Five power devices of a fan-cooled supply need cooling. Datum: the plane of their backs, x into the free lane, y along it, z up from the board, in mm.

- Devices: fixed by M3 screws at z 18, y 12, 30, 43, 56 and 69, losing 9, 4, 2, 4 and 4 W. The screws reach up to 5.3 past the plane.
- Lane: x 0-22, y 0-76, z 0-30. Air flows along y, at up to 40 °C.
- Keep the devices' mounting surface below 85 °C.
- Board: M3 screws from below at x 14, y 19 and 70. Only beyond x 10 may anything rest on it; nearer lie live pins and vias.
- The part is at mains potential; film insulates the lane.
- 50,000 a year.

All the features run along the air, so an extruded section suits: aluminium 6063-T6, sawn to 75 mm, then drilled and tapped.

The devices lie on a spine 4 mm thick. Six fins, 1 mm thick and 17 mm deep, stand off it at a pitch of 4.2 mm. Their faces add up to 6 x 2 x 17 x 75 = 15,300 mm². At an assumed 45 W/m²K, 23 W warms them by about 33 K, to 73 °C in 40 °C air; a test must confirm it.

The device screws come out of the spine at z 18, midway between two fins. The gap there is 3.2 mm, so a 3 mm screw passes.

The foot is 4 mm thick, to hold the threads of the two board screws. It touches the board only from x 10 to 21. Nearer the devices it is raised by 1 mm, and the spine's lower edge slopes back, to clear the pins and vias.

The model, in FreeCAD:

```python
"""Heat sink. The power devices lie against x = 0. The lane's y 0 is y = 65 here."""

import FreeCAD as App
import Part
from FreeCAD import Vector

SINK_Y, SINK_H, SINK_W, SPINE, FIN, FIN_PITCH, FIN_COUNT, SINK_RELIEF = (65, 140), 29, 21, 4, 1, 4.2, 6, 7
SINK_FOOT, FOOT_SCREWS, DEVICE_Z = 10, [(14, 84), (14, 135)], 18
SINK = [(SPINE, FIN), (SINK_FOOT - FIN, FIN), (SINK_FOOT, 0), (SINK_W, 0), (SINK_W, SPINE), (SPINE, SPINE)]
for above in reversed(range(FIN_COUNT)):
    top = SINK_H - above * FIN_PITCH
    SINK += [(SPINE, top - FIN), (SINK_W, top - FIN), (SINK_W, top), (SPINE if above else 0, top)]
SINK += [(0, SINK_RELIEF)]
DEVICES = [77, 95, 121, 134, 108]  # y of the bridge, the switches and the diode


def fin_tip(edge):
    """Whether an edge lies at the free end of a fin."""
    at = edge.CenterOfMass
    return at.x > SINK_W - 0.1 and at.z > SPINE + 1


def long_edges(shape):
    """The edges that run along y."""
    return [e for e in shape.Edges if e.BoundBox.YLength > 1]


outline = Part.makePolygon([Vector(x, SINK_Y[1], z) for x, z in SINK + SINK[:1]])
sink = Part.Face(outline).extrude(Vector(0, SINK_Y[0] - SINK_Y[1], 0))
sink = sink.makeFillet(0.5, [e for e in long_edges(sink) if not fin_tip(e)])
sink = sink.makeFillet(0.4, [e for e in long_edges(sink) if fin_tip(e)])

# M3
device_holes = [
    Part.makeCylinder(1.5, SPINE + 0.5, Vector(0, y, DEVICE_Z), Vector(1, 0, 0))
    for y in DEVICES
]
foot_holes = [Part.makeCylinder(1.5, SPINE + 0.5, Vector(x, y, 0)) for x, y in FOOT_SCREWS]

result = sink.cut(device_holes + foot_holes)
Part.show(result)
```
